- Covers a servo's gears, holds its upper output bearing and mounts it. Datum: centre of the servo's underside, x toward the output, z up; mm.
- Case deck: 39.4 × 18.4, top z 15, seam z 14.1; carrier R8.9 about (−10.5, 0), to z 20.6.
- M2 screws from below: (±18.2, ±7.7), to z 19.4.
- Output (10.7, 0): wheel Ø17.2 to z 20.5; bearing Ø10, z 22.5–25; O-ring cord 0.8 on Ø5.994 above.
- Stop pin Ø1.5: radius 6.5, to z 22.2; stops ±90° from 30°; 189 N.
- Pins Ø1.5 need support: (−13.731, 3.328) and (−7.317, −1.570), to z 24.6; (0.562, 0.177), to z 24.1; 81 N at most. Place within ±0.0125.
- Their gears, largest diameter and top: Ø6.6, z 23.8; Ø13.5, z 23.8; Ø13.5, z 22.3.
- Posts: top z 17.2, 41.5 apart; screws 48.5 × 10.
- Horn above z 27. 5,000 a year.

The cover has to place a bearing and three pin sockets to ±0.0125 mm. It is milled from 6061-T6, with all of these cut from below in one clamping.

The sockets are 1.55 mm, so pins up to 1.50 mm have 0.025 mm of play a side, and one that bends under load is propped once it has crossed the play. The bearing seat and the deck's rebate, 0.035 mm clear a side before anodising, locate the cover.

Each gear on a pin has a pocket with 0.2 mm round its largest tips, and a thrust pad at the pin. A raised panel to z 25.4 leaves 0.5 mm over the two highest sockets, which would otherwise break through the 24.9 mm plateau.

The stop groove ends at z 22.5, where the bearing begins, so it doesn't cut into the metal round it. A 7.4 mm pocket squeezes the O-ring by 12%.

The ears are 2 mm thick, with 4.4 mm holes slotted to the ends. Screw threads are blind, with 4.4 mm engaged.

The part in build123d (millimetres):

```python
"""Top cover."""

from math import acos, atan2, cos, degrees, dist, radians, sin
from typing import NamedTuple
from build123d import *

LENGTH, WIDTH, HEIGHT, CORNER_R = 41, 20, 26.3, 2
UPPER_SEAM = 14.1
DECK = 15
EDGE, BEVEL = 0.2, 0.3  # edge breaks and lead-ins
RIM = 0.8
DECK_PLAY = 0.035  # before anodising; the deck's edge and the upper bearing locate the top cover
SEAM_GAP = 0.1  # the covers' rims stand clear, so that the screws clamp the solid corners
SCREW_X = 18.2
SCREW_Y = 7.7
SCREW_D = 2
MOTOR_AT = (-11, 0)
MOTOR_FACE = 19.6
CARRIER_TOP = 20.6


class Gear(NamedTuple):
    module: float
    teeth: int
    shift: float = 0

    @property
    def tip(self):
        return self.module * (self.teeth + 2 + 2 * self.shift)

    @property
    def root(self):
        return self.module * (self.teeth - 2.5 + 2 * self.shift)


MOTOR_PINION = Gear(0.3, 8, 0.35)
WHEEL_1 = Gear(0.3, 20)
SHORT_PINION, WHEEL_2, WHEEL_3 = Gear(0.3, 10, 0.4), Gear(0.3, 43), Gear(0.3, 43)
LONG_PINION, OUTPUT_WHEEL = Gear(0.4, 9, 0.35), Gear(0.4, 41)
SHORT_PINION_L = 3
LONG_PINION_L = 7.3
PIN_D = 1.5
SHORT_PIN_L = 5
PIN_3_TOP = 24.1
PIN_SOCKET = 1.55
PIN_SPARE, PIN_LEAD = 0.3, 0.1  # room over the pins' ends; lead-in of the pins and their holes
PAD_D, PAD_3_D, PAD_H, END_PLAY = 2.2, 2.8, 0.2, 0.1  # thrust pads round the pins, 0.2 clear of the next wheel's teeth
OUTPUT_AT, PIN_3_ANGLE, PIN_2_ANGLE = (10.7, 0), 179, 192.5
BEARING_D = 10
BEARING_W = 2.5
UPPER_BEARING = 22.5
RING_POCKET_D = 7.4
RING_POCKET_TOP = 26
SHAFT_HOLE = 6.2
STOP_R, STOP_ANGLE, STOP_GROOVE_W, STOP_GROOVE_TOP, TRAVEL = 6.5, 30, 2.1, 22.5, 90
EAR_SPAN, EAR_TIP_W, EAR_FOOT, EAR_T, EAR_CORNER = 54, 18.6, 17.2, 2, 1
EAR_HOLE, EAR_PITCH_X, EAR_PITCH_Y, EAR_SLOT = 4.4, 48.5, 10, 2.6
SHOULDER, PLATEAU, PLATEAU_W, PLATEAU_FRONT, PLATEAU_CORNER = 23, 24.9, 18.2, -18.6, 1
PANEL_X, PANEL_W, PANEL_TOP, PANEL_CORNER = (-17.4, -1.8), 15.2, 25.4, 0.4
BOSS_D, BOSS_TOP, BOSS_BEVEL, CROWN_D = 15.6, 25.7, 0.5, 11.8
GEAR_ROOM_W, GEAR_ROOM_X, GEAR_ROOM_TOP, TIP_GAP = 18.1, (-19.55, 19.55), 20.9, 0.2
COVER_THREAD_TOP, COVER_DRILL, COVER_DRILL_TOP = 20.5, 1.6, 21.3
UP = (Align.CENTER, Align.CENTER, Align.MIN)


def polar(radius, angle, about=(0, 0)):
    return (about[0] + radius * cos(radians(angle)), about[1] + radius * sin(radians(angle)))


def heading(a, b):
    return degrees(atan2(b[1] - a[1], b[0] - a[0]))


def centres(pinion, wheel):
    return pinion.module * ((pinion.teeth + wheel.teeth) / 2 + pinion.shift)


def third_corner(a, from_a, b, from_b):
    """The point at these distances from a and b, left of the line from a to b."""
    base = dist(a, b)
    return polar(from_a, heading(a, b) + degrees(acos((from_a**2 + base**2 - from_b**2) / (2 * from_a * base))), a)


PIN_3_AT = polar(centres(LONG_PINION, OUTPUT_WHEEL), PIN_3_ANGLE, OUTPUT_AT)
PIN_2_AT = polar(centres(SHORT_PINION, WHEEL_3), PIN_2_ANGLE, PIN_3_AT)
PIN_1_AT = third_corner(MOTOR_AT, centres(MOTOR_PINION, WHEEL_1), PIN_2_AT, centres(SHORT_PINION, WHEEL_2))
CORNERS = [(sx * SCREW_X, sy * SCREW_Y) for sx, sy in ((1, 1), (-1, 1), (-1, -1), (1, -1))]
EAR_HOLES = [(sx * EAR_PITCH_X / 2, sy * EAR_PITCH_Y / 2) for sx in (-1, 1) for sy in (-1, 1)]
COVER_FOOT = UPPER_SEAM + SEAM_GAP
GEAR_FOOT = CARRIER_TOP + PAD_H
GEAR_TOP = GEAR_FOOT + SHORT_PINION_L
GEAR_3_TOP = DECK + LONG_PINION_L
SOCKET_TOP, SOCKET_3_TOP = MOTOR_FACE + SHORT_PIN_L + PIN_SPARE, PIN_3_TOP + PIN_SPARE
SEAT_FLOOR = UPPER_BEARING + BEARING_W + END_PLAY


def case_outline(inset=0):
    with BuildSketch(mode=Mode.PRIVATE) as sketch:
        RectangleRounded(LENGTH - 2 * inset, WIDTH - 2 * inset, CORNER_R - inset)
    return sketch.sketch


def ear_outline():
    """The ears run flush out of the cover's sides, and narrow toward their tips."""
    with BuildSketch(mode=Mode.PRIVATE) as sketch:
        end = [(LENGTH / 2, -WIDTH / 2), (EAR_SPAN / 2, -EAR_TIP_W / 2), (EAR_SPAN / 2, EAR_TIP_W / 2), (LENGTH / 2, WIDTH / 2)]
        Polygon(*end, *[(-x, -y) for x, y in end], align=None)
        fillet(sketch.vertices().group_by(lambda v: abs(v.X))[-1], EAR_CORNER)
    return sketch.sketch


def ear_slot_outlines():
    """Each opens a mounting hole to the ear's tip."""
    with BuildSketch(mode=Mode.PRIVATE) as sketch:
        with GridLocations(EAR_SPAN, EAR_PITCH_Y, 2, 2):
            SlotOverall(EAR_SPAN - EAR_PITCH_X + EAR_SLOT, EAR_SLOT)
    return sketch.sketch


def plateau_outline():
    with BuildSketch(mode=Mode.PRIVATE) as sketch:
        with BuildLine():
            ends = [(OUTPUT_AT[0], side * PLATEAU_W / 2) for side in (1, -1)]
            FilletPolyline(ends[0], (PLATEAU_FRONT, PLATEAU_W / 2), (PLATEAU_FRONT, -PLATEAU_W / 2), ends[1], radius=PLATEAU_CORNER)
            CenterArc(OUTPUT_AT, PLATEAU_W / 2, -90, 180)
        make_face()
    return sketch.sketch


def panel_outline():
    with BuildSketch(mode=Mode.PRIVATE) as sketch:
        with Locations((sum(PANEL_X) / 2, 0)):
            RectangleRounded(PANEL_X[1] - PANEL_X[0], PANEL_W, PANEL_CORNER)
    return sketch.sketch


def gear_room_outline():
    with BuildSketch(mode=Mode.PRIVATE) as sketch:
        with Locations((sum(GEAR_ROOM_X) / 2, 0)):
            SlotOverall(GEAR_ROOM_X[1] - GEAR_ROOM_X[0], GEAR_ROOM_W)
    return sketch.sketch


def stop_groove_outline():
    """The arc in which the stop pin runs; its ends are the stops."""
    sweep = TRAVEL - degrees((STOP_GROOVE_W - PIN_D) / 2 / STOP_R)
    with BuildSketch(mode=Mode.PRIVATE) as sketch:
        with BuildLine(mode=Mode.PRIVATE):
            path = CenterArc(OUTPUT_AT, STOP_R, STOP_ANGLE - sweep, 2 * sweep)
        SlotArc(path, STOP_GROOVE_W)
    return sketch.sketch


def level(z):
    return Plane.XY.offset(z)


def rim_at(part, z):
    """The outer edges of the faces that lie at a height."""
    faces = part.faces().filter_by(Plane.XY).filter_by_position(Axis.Z, z - 0.01, z + 0.01)
    return [edge for face in faces for edge in face.outer_wire().edges()]


def round_edges(part, z, diameter):
    """The circular edges of a diameter at a height."""
    circles = part.edges().filter_by(GeomType.CIRCLE).filter_by_position(Axis.Z, z - 0.01, z + 0.01)
    return circles.filter_by(lambda edge: abs(2 * edge.radius - diameter) < 0.005)


with BuildPart() as cover:
    with BuildSketch(level(COVER_FOOT)):
        add(case_outline())
    extrude(amount=SHOULDER - COVER_FOOT)
    chamfer(rim_at(cover, COVER_FOOT) + rim_at(cover, SHOULDER), EDGE)
    with BuildSketch(level(EAR_FOOT)):
        add(ear_outline())
        with Locations(*EAR_HOLES):
            Circle(EAR_HOLE / 2, mode=Mode.SUBTRACT)
        add(ear_slot_outlines(), mode=Mode.SUBTRACT)
    extrude(amount=EAR_T)
    # Bevelled plateau, name panel and the stepped boss round the shaft; the bevels are left black
    with BuildSketch(level(SHOULDER)):
        add(plateau_outline())
    extrude(amount=PLATEAU - SHOULDER)
    chamfer(rim_at(cover, PLATEAU), BEVEL)
    with BuildSketch(level(PLATEAU)):
        add(panel_outline())
    extrude(amount=PANEL_TOP - PLATEAU)
    with Locations((*OUTPUT_AT, PLATEAU)):
        Cylinder(BOSS_D / 2, BOSS_TOP - PLATEAU, align=UP)
        Cylinder(CROWN_D / 2, HEIGHT - PLATEAU, align=UP)
    chamfer(rim_at(cover, BOSS_TOP), BOSS_BEVEL)
    chamfer(rim_at(cover, HEIGHT), BEVEL)
    # Rebate for the deck, and the gear room
    extrude(case_outline(RIM - DECK_PLAY), DECK, mode=Mode.SUBTRACT)
    extrude(gear_room_outline(), GEAR_ROOM_TOP, mode=Mode.SUBTRACT)
    # A pocket with a thrust pad for each compound gear, and a hole for its pin
    for wheel, at, top in ((WHEEL_3, PIN_3_AT, GEAR_3_TOP), (WHEEL_2, PIN_2_AT, GEAR_TOP), (WHEEL_1, PIN_1_AT, GEAR_TOP)):
        with Locations(at):
            Cylinder(wheel.tip / 2 + TIP_GAP, top + END_PLAY, align=UP, mode=Mode.SUBTRACT)
    with BuildSketch():
        with Locations(PIN_3_AT):
            Circle(WHEEL_3.tip / 2 + TIP_GAP)
            Circle(PAD_3_D / 2, mode=Mode.SUBTRACT)
    extrude(amount=GEAR_3_TOP + END_PLAY + PAD_H, mode=Mode.SUBTRACT)
    with BuildSketch():
        for wheel, at in ((WHEEL_2, PIN_2_AT), (WHEEL_1, PIN_1_AT)):
            with Locations(at):
                Circle(wheel.tip / 2 + TIP_GAP)
        with Locations(PIN_1_AT, PIN_2_AT):
            Circle(PAD_D / 2, mode=Mode.SUBTRACT)
    extrude(amount=GEAR_TOP + END_PLAY + PAD_H, mode=Mode.SUBTRACT)
    for at, top in ((PIN_1_AT, SOCKET_TOP), (PIN_2_AT, SOCKET_TOP), (PIN_3_AT, SOCKET_3_TOP)):
        with Locations(at):
            Cylinder(PIN_SOCKET / 2, top, align=UP, mode=Mode.SUBTRACT)
    # Pin 3 enters before the deck has squared the cover, so its socket has the larger lead-in
    chamfer(round_edges(cover, GEAR_3_TOP + END_PLAY, PIN_SOCKET), EDGE)
    chamfer(round_edges(cover, GEAR_TOP + END_PLAY, PIN_SOCKET), PIN_LEAD)
    # Stop groove, and bearing seat and O-ring pocket with their lead-ins
    extrude(stop_groove_outline(), STOP_GROOVE_TOP, mode=Mode.SUBTRACT)
    with Locations(OUTPUT_AT):
        Cylinder(BEARING_D / 2, SEAT_FLOOR, align=UP, mode=Mode.SUBTRACT)
        Cylinder(RING_POCKET_D / 2, RING_POCKET_TOP, align=UP, mode=Mode.SUBTRACT)
        Cylinder(SHAFT_HOLE / 2, HEIGHT, align=UP, mode=Mode.SUBTRACT)
    with Locations((*OUTPUT_AT, GEAR_ROOM_TOP)):
        Cone(BEARING_D / 2 + BEVEL, BEARING_D / 2, BEVEL, align=UP, mode=Mode.SUBTRACT)
    chamfer(round_edges(cover, SEAT_FLOOR, RING_POCKET_D), EDGE)
    # Blind M2 holes for the case screws
    with Locations(*CORNERS):
        Cylinder(SCREW_D / 2, COVER_THREAD_TOP, align=UP, mode=Mode.SUBTRACT)
        Cylinder(COVER_DRILL / 2, COVER_DRILL_TOP, align=UP, mode=Mode.SUBTRACT)

result = cover.part
```
